- Hangs from the edge of a carriage's table, and holds the pinion shaft and the user's gearbox.
- Datum: the table's edge face, at mid-length and level with the table's top. "In" is toward the beam.
- Table edge: 20 mm thick and 220 mm long. 10 mm down it has M8 threads at 27.5 and 82.5 mm each way, and 6 mm pins standing out 10 mm at 55 mm each way.
- Shaft axis: 85 mm down, at mid-length.
- Bearing 6204 (47 x 14 mm), fixed endwise: from 11 mm in to 3 mm out. Bearing 6002 (32 x 9 mm), free endwise: from 21 to 30 mm out.
- Clamping ring for the 6204: 72 mm across, recessed 2 mm, four M4 screws on a 60 mm circle. It must meet the bearing first.
- Gearbox: face 30 mm out, four M8 screws on a 100 mm circle, at 45°.
- A fixed rack lies 15 mm in.
- Loads: 1.93 kN on the 6204 and 0.87 kN on the 6002, three times that in a stop.
- 200 a year, for dusty workshops.

The two bearings must be in line, and one of them stands outside the plate's inner face. So a 30 mm plate of 6061-T6 is milled with a 72 mm boss, 8.8 mm high, on that face. The boss, both bearing seats and the pin holes are cut from the inner side in one set-up. The seats allow this because they narrow outward, from 47 to 32 mm.

The 6204 rests on a floor 3 mm inside the plate and stands 2.2 mm proud of the boss. The ring's 2 mm recess therefore clamps the bearing with 0.2 mm still open at the boss. The 32 mm bore has no shoulder at the 6002, which can float.

One pin enters a round hole and the other a slot, so the pins locate without fighting each other. Joint screw heads are sunk, with 11 mm of plate under them. The gearbox threads are 18 mm deep and blind. The plate is 140 mm high, and its lower corners, which carry nothing, are cut off 50 x 50 mm. It is black anodised.

CAD program (FreeCAD, mm):

```python
"""Drive plate. A boss on the inner face carries the locating bearing in toward the rack. The origin is the brief's datum; y points up and z out, away from the beam."""

import math
import FreeCAD as App
import Part
from FreeCAD import Vector

TAP_DRILL = {4: 3.3, 5: 4.2, 6: 5.0, 8: 6.8}
CLEARANCE = {4: 4.5, 5: 5.5, 6: 6.6, 8: 9.0}
COUNTERBORE = {5: 10, 6: 11, 8: 14}
DRILL_POINT = 140
LEAD_IN = 0.5
BEAM_HEIGHT = 180
GRID = 45
BLOCK_HEIGHT = 30
MODULE = 2
PITCH_RADIUS = 22
RACK_SIZE = 25
RACK_Z = 2.5 * GRID
RACK_PITCH_LINE = RACK_SIZE / 2 - MODULE
CARRIAGE_LENGTH = 220
TOP_THICK = 20
DRIVE_THICK = 30
DRIVE_HEIGHT, DRIVE_CORNER = 140, 50
JOINT_SCREWS, JOINT_PITCH, JOINT_THREAD = 4, 55, 8
SCREW_GRIP = 11  # plate left under each sunk head
DOWEL_HOLE_DEPTH = 12
DOWEL_DRILL = 5.8
DOWEL_DRILL_DEPTH = 13
DOWEL_SLIP = 6.02
DRIVE_DOWEL_SPACING = 110
DOWEL_SLOT_LENGTH, DOWEL_SLOT_WIDTH = 8, 6.03
GEARBOX_THREAD, GEARBOX_CIRCLE, GEARBOX_HOLES = 8, 100, 4
GEARBOX_TAP_DEPTH, GEARBOX_DRILL_DEPTH = 18, 22
OUTER_BEARING = (15, 32, 9, 0.3, 4.8, 9)  # 6002-2Z, floating, C 5.85 kN, C0 2.85 kN; greased for life behind bright shields
INNER_BEARING = (20, 47, 14, 1, 7.9, 8)  # 6204-2RS, locating, C 13.5 kN, C0 6.55 kN; takes the 312 N of side thrust from the pinion's helical teeth
BEARING_STAND, SEAT_RELIEF = 11, 2  # the 6204 stands so far out of the drive plate, in a boss beside the rack
RETAINER_DIAMETER = 72
RETAINER_BORE = 41
RECESS_DEPTH = 2
CLAMP_GAP = 0.2
RETAINER_SCREWS = 4
RETAINER_CIRCLE = 60
RETAINER_THREAD = 4
RETAINER_TAP_DEPTH, RETAINER_DRILL_DEPTH = 10, 13
LOAD_Z = BEAM_HEIGHT + BLOCK_HEIGHT + TOP_THICK
SHAFT_Z = RACK_Z + RACK_PITCH_LINE + PITCH_RADIUS
SHAFT_DROP = LOAD_Z - SHAFT_Z
BOSS_HEIGHT = BEARING_STAND - RECESS_DEPTH - CLAMP_GAP
SEAT_FLOOR = INNER_BEARING[2] - BEARING_STAND


def row(count, pitch):
    """Evenly spaced stations, centred on 0."""
    return [(k - (count - 1) / 2) * pitch for k in range(count)]


def ring(count, diameter, start):
    """Evenly spaced points on a circle, the first at the angle start."""
    turns = [math.radians(start + 360 * k / count) for k in range(count)]
    return [(diameter / 2 * math.cos(a), diameter / 2 * math.sin(a)) for a in turns]


def both_sides(half):
    """An outline that is symmetric about the vertical axis, counter-clockwise from its right half."""
    return [*half, *[(-u, v) for u, v in reversed(half)]]


JOINT_HOLES = [(u, -TOP_THICK / 2) for u in row(JOINT_SCREWS, JOINT_PITCH)]
DRIVE_DOWELS = [(u, -TOP_THICK / 2) for u in row(2, DRIVE_DOWEL_SPACING)]
GEARBOX_POINTS = [(u, v - SHAFT_DROP) for u, v in ring(GEARBOX_HOLES, GEARBOX_CIRCLE, 45)]
RETAINER_POINTS = ring(RETAINER_SCREWS, RETAINER_CIRCLE, 0)
RETAINER_HOLES = [(u, v - SHAFT_DROP) for u, v in RETAINER_POINTS]


def point_length(diameter):
    return diameter / 2 / math.tan(math.radians(DRILL_POINT / 2))


def turned(profile):
    """A solid of revolution about the z axis, from (radius, z) points."""
    points = [Vector(r, 0, z) for r, z in profile]
    return Part.Face(Part.makePolygon([*points, points[0]])).revolve(Vector(0, 0, 0), Vector(0, 0, 1), 360)


def blind_hole(diameter, depth, drill, drill_depth, lead_in=0):
    """A tapped or reamed hole down -z, with the drilled hole and its point below."""
    mouth = [(diameter / 2 + lead_in, 0), (diameter / 2, -lead_in)] if lead_in else [(diameter / 2, 0)]
    return turned([(0, 0), *mouth, (diameter / 2, -depth), (drill / 2, -depth), (drill / 2, -drill_depth), (0, -drill_depth - point_length(drill))])


def slot(length, width, depth):
    """A round-ended slot along x, centred on the origin and rising from z = 0."""
    r, s = width / 2, (length - width) / 2
    edges = [
        Part.LineSegment(Vector(-s, -r, 0), Vector(s, -r, 0)).toShape(),
        Part.Arc(Vector(s, -r, 0), Vector(s + r, 0, 0), Vector(s, r, 0)).toShape(),
        Part.LineSegment(Vector(s, r, 0), Vector(-s, r, 0)).toShape(),
        Part.Arc(Vector(-s, r, 0), Vector(-s - r, 0, 0), Vector(-s, -r, 0)).toShape(),
    ]
    return Part.Face(Part.Wire(edges)).extrude(Vector(0, 0, depth))


def side_plate_outline(height, corner):
    """From the middle of the top edge down, with both lower corners cut away."""
    half = CARRIAGE_LENGTH / 2
    return both_sides([(half - corner, -height), (half, corner - height), (half, 0)])


def side_plate(height, corner, thick, dowels):
    """The plate before its boss, bearing seats and threads; z = 0 is the inner face. One dowel locates in a hole, the other levels the plate in a slot."""
    reamed = blind_hole(DOWEL_SLIP, DOWEL_HOLE_DEPTH, DOWEL_DRILL, DOWEL_DRILL_DEPTH, LEAD_IN)
    points = [Vector(u, v, 0) for u, v in side_plate_outline(height, corner)]
    plate = Part.Face(Part.makePolygon([*points, points[0]])).extrude(Vector(0, 0, thick))
    for u, v in JOINT_HOLES:
        plate = plate.cut(Part.makeCylinder(CLEARANCE[JOINT_THREAD] / 2, thick, Vector(u, v, 0)))
        plate = plate.cut(Part.makeCylinder(COUNTERBORE[JOINT_THREAD] / 2, thick - SCREW_GRIP, Vector(u, v, SCREW_GRIP)))
    plate = plate.cut(reamed.rotated(Vector(0, 0, 0), Vector(1, 0, 0), 180).translated(Vector(*dowels[0], 0)))
    centre = Vector(*dowels[1], 0)
    plate = plate.cut(slot(DOWEL_SLOT_LENGTH, DOWEL_SLOT_WIDTH, DOWEL_HOLE_DEPTH).translated(centre))
    mouth = [e for e in plate.Edges if abs(e.CenterOfMass.z) < 1e-4 and e.CenterOfMass.distanceToPoint(centre) < DOWEL_SLOT_LENGTH]
    return plate.makeChamfer(LEAD_IN, mouth)


blank = side_plate(DRIVE_HEIGHT, DRIVE_CORNER, DRIVE_THICK, DRIVE_DOWELS)
tapped = blind_hole(RETAINER_THREAD, RETAINER_TAP_DEPTH, TAP_DRILL[RETAINER_THREAD], RETAINER_DRILL_DEPTH)
tapped = tapped.rotated(Vector(0, 0, 0), Vector(1, 0, 0), 180)
flange_hole = blind_hole(GEARBOX_THREAD, GEARBOX_TAP_DEPTH, TAP_DRILL[GEARBOX_THREAD], GEARBOX_DRILL_DEPTH)
inner, relief, outer = INNER_BEARING[1] / 2, RETAINER_BORE / 2, OUTER_BEARING[1] / 2

boss = Part.makeCylinder(RETAINER_DIAMETER / 2, BOSS_HEIGHT, Vector(0, -SHAFT_DROP, -BOSS_HEIGHT))
plate = blank.fuse(boss).removeSplitter()
# seats of the 6204 (47 K7) and the 6002 (32 JS7)
seats = turned([(0, -BOSS_HEIGHT), (inner + LEAD_IN, -BOSS_HEIGHT), (inner, LEAD_IN - BOSS_HEIGHT), (inner, SEAT_FLOOR), (relief, SEAT_FLOOR), (relief, SEAT_FLOOR + SEAT_RELIEF),
                (outer, SEAT_FLOOR + SEAT_RELIEF), (outer, DRIVE_THICK - LEAD_IN), (outer + LEAD_IN, DRIVE_THICK), (0, DRIVE_THICK)])
plate = plate.cut(seats.translated(Vector(0, -SHAFT_DROP, 0)))
for u, v in GEARBOX_POINTS:  # gearbox flange, PCD 100
    plate = plate.cut(flange_hole.translated(Vector(u, v, DRIVE_THICK)))
for u, v in RETAINER_HOLES:
    plate = plate.cut(tapped.translated(Vector(u, v, -BOSS_HEIGHT)))

result = plate
Part.show(result)
```
